A camera head turns without end on top of a robot's mast. The spindle stands still, and the head runs round it. Heights are from the flat top of the mast's cap, which is 46 mm across.

- Two sealed ball bearings, 20 × 32 × 7 mm, lie one on the other from 8 to 22 mm. Their inner rings are 23.8 mm across at the face.
- Above them, from 22 to 55 mm, comes a brass gear, which must stand fast on the spindle against 3 N m.
- A capsule slip ring, 12.4 mm thick and 24 mm long, sits on the axis inside, with leads at both ends. The lower ones leave under the spindle through a slot in the cap's top, 14 mm wide and 12 mm deep, which runs from the axis out to one side. They are potted in it, so no rain comes up into the spindle that way.
- The head weighs about 2 kg, with its camera 88 mm to one side.
- Rain reaches the gap under the head.
- Needed: 40 a year.

The slip ring decides the form: the spindle must be a tube. A reamed 12.5 mm bore takes the capsule, glued in, and leaves a wall of 3.75 mm under the 20 mm journal. Stainless 303 doesn't rust in the open gap, and it turns well.

One journal, 20.01 mm in diameter, carries both bearings and the gear. It ends at 52 mm, inside the gear. If the gear is bored to 19.97 mm, the press fit holds it without a key, which this wall has little depth for.

The foot is a flange, 42 mm across and 5 mm thick, with four countersunk M3 screws on a 33 mm circle, so no head stands up under the turning camera. The cap's slot runs out between two of the screws. Between flange and bearings is a 3 mm step of 23.5 mm diameter. It is slightly smaller than the inner ring's face, so it supports that ring and never rubs the seal.

The part in build123d (millimetres):

```python
"""Pan spindle."""

from collections import namedtuple
from math import cos, dist, radians, sin
from build123d import *

PX = (1, 0, 0)
PY = (0, 1, 0)
PZ = (0, 0, 1)
HERE = Location()
LEAD_IN = 0.5


def polar(r, angle, about=(0, 0)):
    return about[0] + r * cos(radians(angle)), about[1] + r * sin(radians(angle))


def bolt_circle(d, count, z, start=0):
    return [(*polar(d / 2, start + 360 * k / count), z) for k in range(count)]


def frame(origin, z=PZ, x=None):
    return Plane(origin, x_dir=x or (PY if z[0] else PX), z_dir=z).location


def turned(z0, outside, inside=(), edge=LEAD_IN):
    """Half section (r, z) of a round piece from steps (diameter, up to z), with a lead-in on each outer corner."""
    def chain(steps):
        starts = [z0] + [z for _, z in steps]
        return [(d / 2, z) for (d, end), start in zip(steps, starts) for z in (start, end)]
    sharp, section = chain(outside) + chain(inside or [(0, outside[-1][1])])[::-1], []
    for a, b, c in zip(sharp[-1:] + sharp[:-1], sharp, sharp[1:] + sharp[:1]):
        convex = (b[0] - a[0]) * (c[1] - b[1]) > (b[1] - a[1]) * (c[0] - b[0])
        if edge and convex and b[0] and min(dist(a, b), dist(b, c)) > 2.8 * edge:
            section += [tuple(u + (v - u) * edge / dist(b, p) for u, v in zip(b, p)) for p in (a, c)]
        else:
            section.append(b)
    return section


def spin(section, *places, mode=Mode.ADD):
    """A half section revolved about Z, at each place."""
    with BuildPart(mode=Mode.PRIVATE) as body:
        with BuildSketch(Plane.XZ):
            Polygon(*section, align=None)
        revolve(axis=Axis.Z)
    with Locations(*places or [HERE]):
        add(body.part, mode=mode)


SUNK = "Countersunk screw"
CLEARANCE = {3: 3.4, 4: 4.5, 5: 5.5, 6: 6.6, 8: 9, 12: 13.5}
CAP_HEAD = {3: (5.5, 2.5), 4: (7, 3), 5: (8.5, 4), 6: (10, 5), 8: (13, 6)}  # across, key
SUNK_HEAD = 2.24  # x d
Screws = namedtuple("Screws", "kind d length grip seats")  # grip: from the seat to where the thread begins


def screws(kind, d, length, grip, way, points):
    return Screws(kind, d, length, grip, [frame(p, way) for p in points])


def moved(s, *places):
    return s._replace(seats=[place * at for place in places for at in s.seats])


def clear(s, at=HERE, sink=0):
    """Clearance holes in the piece that lies at that place: their heads lie sunk by sink."""
    r = CLEARANCE[s.d] / 2
    if s.kind == SUNK:
        head = [(r, r - SUNK_HEAD * s.d / 2), (SUNK_HEAD * s.d / 2 + sink, sink), (0, sink)]
    elif sink:
        head = [(r, 0), (CAP_HEAD[s.d][0] / 2 + 0.5, 0), (CAP_HEAD[s.d][0] / 2 + 0.5, sink), (0, sink)]
    else:
        head = [(r, 0), (0, 0)]
    spin([(0, -s.grip), (r, -s.grip), *head], *moved(s, at.inverse()).seats, mode=Mode.SUBTRACT)


class Bearing(namedtuple("Bearing", "name bought d D B grams")):
    bore = property(lambda self: self.D - 0.02)  # N7
    journal = property(lambda self: self.d + 0.01)  # k5
    land = property(lambda self: self.d + 0.32 * (self.D - self.d))  # of the inner ring


THIN_BEARING = Bearing("Bearing 6804", "sealed ball bearing 6804-2RS", 20, 32, 7, 18)
PINION_HUB = 7
HEAD_Z = 8
HEAD_TOP = 63
PAN_GEAR_TOP = HEAD_TOP - 1 - PINION_HUB
SLIP_RING_D = 12.5
PAN_SPINDLE = turned(0, [(42, 5), (23.5, HEAD_Z), (THIN_BEARING.journal, PAN_GEAR_TOP - 3)], [(SLIP_RING_D, PAN_GEAR_TOP - 3)])
PAN_SPINDLE_SCREWS = screws(SUNK, 3, 12, 5, PZ, bolt_circle(33, 4, 5, 45))

with BuildPart() as p:
    spin(PAN_SPINDLE)
    clear(PAN_SPINDLE_SCREWS)

result = p.part
```
